Each wheel unit of a small robot car hangs from the upper deck by one of these, so 12,000 a year.

Datum: axle height, on the vertical line through the gearbox's two cross holes; y up, z outward from the gearbox's flat outer face.
- Two 2.9 x 25 mm tapping screws come through the 18.8 mm gearbox at y ±8.75. A stud 4.1 mm across stands 2 mm out of its outer face at y 0, 9.25 mm toward the axle.
- Upper deck: underside at y 11.7, edge at z 5.5. Its pilot holes for 2.2 x 6.5 mm tapping screws are at z 3.1, 14 mm to each side.
- Lower deck: top at y -12.3, edge at z 3.1. It ends at the line through the cross holes and lies on the side away from the axle, so only half the foot is over it. It should steady the foot.
- The wheel turns beyond z 6.6, but its 8 mm hub reaches in to z 0.9. Its axle is 20.4 mm to one side.

When a child leans on the car, the wheel pushes up with 22 N at z 19. The deck screws go in from below, with the lower deck off, and repairers will undo them now and then.

The load comes in at the side and has to leave at the top, which makes a T: a leg on the gearbox and a flange under the deck.

The leg is 14 mm wide and 3.8 mm thick, and reaches down to stand on the lower deck with half its width. The wheel's load bends it with 22 x 17.1 = 376 N mm. Across a screw hole its modulus is 28 mm³, so 13 MPa, which ABS stands well.

The flange is 40 mm long, to take screws 28 mm apart, and 3.2 mm thick, so that a 6.5 mm screw passes right through the board. Its end then stands 1.7 mm out of the deck's top, 2.4 mm from the edge, where a child's hand can meet it, and the usual cone end is sharp. So these screws are flat-ended ones (type F) of the same 2.2 x 6.5 mm: what stands out is blunt. Repairers must put back the same kind. At 5.4 mm deep the flange stays inside the deck's edge and clear of the wheel. It tips about that outer edge, only 2.3 mm from the screws, so each is pulled with about 65 N. The axle's 20.4 mm to one side can add 22 x 20.4 / 28 = 16 N to the screw farther from it, which makes up to 81 N. That needs a test.

A boss gives the upper cross screw the flange's full depth to bite in. The bracket is moulded flat from its back, with two slides for the flange holes.

The part in CadQuery (millimetres):

```python
"""Motor bracket. A T: the leg lies on the gearbox and stands on the lower deck, the flange lies under the upper one. x along the car, y up from the axle, z outward."""

import cadquery as cq

DECK_OVER_AXLE = 11.7
POST_L = 24
FINE_DRAFT = 0.55
FLANGE_SCREW = (2.2, 6.5)  # flat-ended, type F: its end stands out of the deck's top
CROSS_PILOT = 2.3
CROSS_PITCH = 17.5
LEG_W, LEG_T = 14, 3.8
FLANGE_L, FLANGE_W, FLANGE_T = 40, 5.4, 3.2
FLANGE_HOLE_PITCH, FLANGE_HOLE_OUT = 28, 3.1


leg = (
    cq.Workplane("XY", origin=(0, DECK_OVER_AXLE - (POST_L + 1) / 2, 0))
    .placeSketch(cq.Sketch().rect(LEG_W, POST_L - 1).vertices().fillet(1))
    .extrude(LEG_T, taper=FINE_DRAFT)
)
flange = (
    cq.Workplane("XY", origin=(0, DECK_OVER_AXLE - FLANGE_T / 2, 0))
    .placeSketch(cq.Sketch().rect(FLANGE_L, FLANGE_T).vertices().fillet(0.4))
    .extrude(FLANGE_W, taper=FINE_DRAFT)
)
boss = cq.Workplane(obj=cq.Solid.makeCone(2.7, 2.6, FLANGE_W, pnt=cq.Vector(0, CROSS_PITCH / 2, 0)))

cross_holes = (
    cq.Workplane("XY", origin=(0, 0, -1))
    .rarray(1, CROSS_PITCH, 1, 2)
    .circle(CROSS_PILOT / 2)
    .extrude(FLANGE_W + 2)
)
flange_holes = (
    cq.Workplane("XZ", origin=(0, DECK_OVER_AXLE, FLANGE_HOLE_OUT))
    .rarray(FLANGE_HOLE_PITCH, 1, 2, 1)
    .circle(FLANGE_SCREW[0] / 2 + 0.15)
    .extrude(FLANGE_T + 0.5, both=True)
)

result = leg.union(flange).union(boss).cut(cross_holes).cut(flange_holes)
```
